A 750 W servo motor hangs through a window, 85 wide and 104 long, in the wall of a robot's upper arm, and drives the elbow by a toothed belt. The part to design holds the motor on that wall and lets it move 2 mm each way along the arm to set the belt's tension. Measured from the motor's axis, the wall has four M5 tapped holes, 49 to each side and 13 each way from a line 4 nearer the elbow, on raised pads 14 wide. The pads end 57 to each side, at a step where the casting stands 2 higher. Washers of Ø15 go under those screws. The motor's frame is 80 square, with a pilot of Ø70 × 3 and four M6 screws on Ø90 at 45°, 16 long with 8 in the motor's flange. The belt pulls with up to 300 N. The bay is 120 wide here. 400 a year.

A flat plate between motor and wall is enough, so the outline and slots are laser cut from 8 mm 6061-T6, and the Ø70 pilot is then bored true. The motor's screws set the thickness: they reach 8 beyond the motor's flange, and the plate gives them 8 mm of M6 thread.

The body is 84 square, just over the motor's frame. Two ears widen it to 113, inside the 114 between the steps beside the pads. Each ear reaches as far to the side as the Ø15 washers that bear on it.

Four slots, 5.5 wide and with 4 between their end centres, run along the arm and give the 2 mm each way. Their middle is shifted 4 toward the elbow with the tapped holes. Friction under the four washers holds the setting. Corners are rounded to R4, and the plate is tumbled to take off the burrs.

The part in FreeCAD (millimetres):

```python
"""J3 plate, for the motor of the elbow's axis.

It is drawn in the upper arm's coordinates: the motor's axis runs along Y at X = 0, Z = 250, the motor's flange and the pads bear at Y = 113, and the elbow lies toward +Z.
"""

import math
import FreeCAD as App
import Part
from FreeCAD import Vector

CLEARANCE = {3: 3.4, 4: 4.5, 5: 5.5, 6: 6.6, 10: 11}
LEAD_IN = 0.5  # chamfer at each seat
Y = Vector(0, 1, 0)


def circle(diameter, count, start=0.0):
    """Evenly spaced places on a bolt circle."""
    turns = [math.radians(start + 360 * k / count) for k in range(count)]
    return tuple((diameter / 2 * math.cos(t), diameter / 2 * math.sin(t)) for t in turns)


def four(u, v):
    return [(u, v), (-u, v), (-u, -v), (u, -v)]


ARM_LENGTH = 475
SERVO_PILOT, SERVO_PCD, SERVO_SCREW = 70, 90, 6
BELT_CENTRES = 225
PLATE_T = 8  # motor plates
TRAVEL = 2  # each way in a motor plate's slots
BARREL_Z = ARM_LENGTH - BELT_CENTRES
J3_MOTOR = Vector(0, 113, BARREL_Z)
J3_PLATE_SCREW = 5


def slot(place, d):
    """A slot for a screw, which lets a motor plate move along Z to tension its belt."""
    r = d / 2
    a = place + Vector(r, 0, -TRAVEL)
    b = place + Vector(r, 0, TRAVEL)
    c = place + Vector(-r, 0, TRAVEL)
    e = place + Vector(-r, 0, -TRAVEL)
    wire = Part.Wire([
        Part.LineSegment(a, b).toShape(),
        Part.Arc(b, place + Vector(0, 0, TRAVEL + r), c).toShape(),
        Part.LineSegment(c, e).toShape(),
        Part.Arc(e, place + Vector(0, 0, -TRAVEL - r), a).toShape(),
    ])
    return Part.Face(wire).extrude(Y * PLATE_T)


J3_PLATE_OUTLINE = [(-42, 42), (-25, 42), (-25, 56.5), (17, 56.5), (17, 42), (42, 42)]  # (toward -Z, half width) from the motor's axis
PLATE_R = 4


def plate(origin, half_outline, pilot):
    """A plate with a pilot bore, which is symmetric about X = 0."""
    points = [origin + Vector(y, 0, -x) for x, y in half_outline]
    points += [origin + Vector(-y, 0, -x) for x, y in half_outline[::-1]]
    blank = Part.Face(Part.makePolygon(points + points[:1])).extrude(Y * PLATE_T)
    corners = [e for e in blank.Edges if abs(e.Vertexes[0].Y - e.Vertexes[-1].Y) > PLATE_T / 2]
    blank = blank.makeFillet(PLATE_R, corners)
    blank = blank.cut(Part.makeCylinder(pilot / 2, PLATE_T, origin, Y))
    return blank.cut(Part.makeCone(pilot / 2 + LEAD_IN, pilot / 2, LEAD_IN, origin, Y))


part = plate(J3_MOTOR, J3_PLATE_OUTLINE, SERVO_PILOT)
tools = [slot(J3_MOTOR + Vector(x, 0, 4 + z), CLEARANCE[J3_PLATE_SCREW]) for x, z in four(49, 13)]
tools += [Part.makeCylinder(SERVO_SCREW / 2, PLATE_T, J3_MOTOR + Vector(x, 0, z), Y) for x, z in circle(SERVO_PCD, 4, 45)]

result = part.cut(tools)
Part.show(result)
```
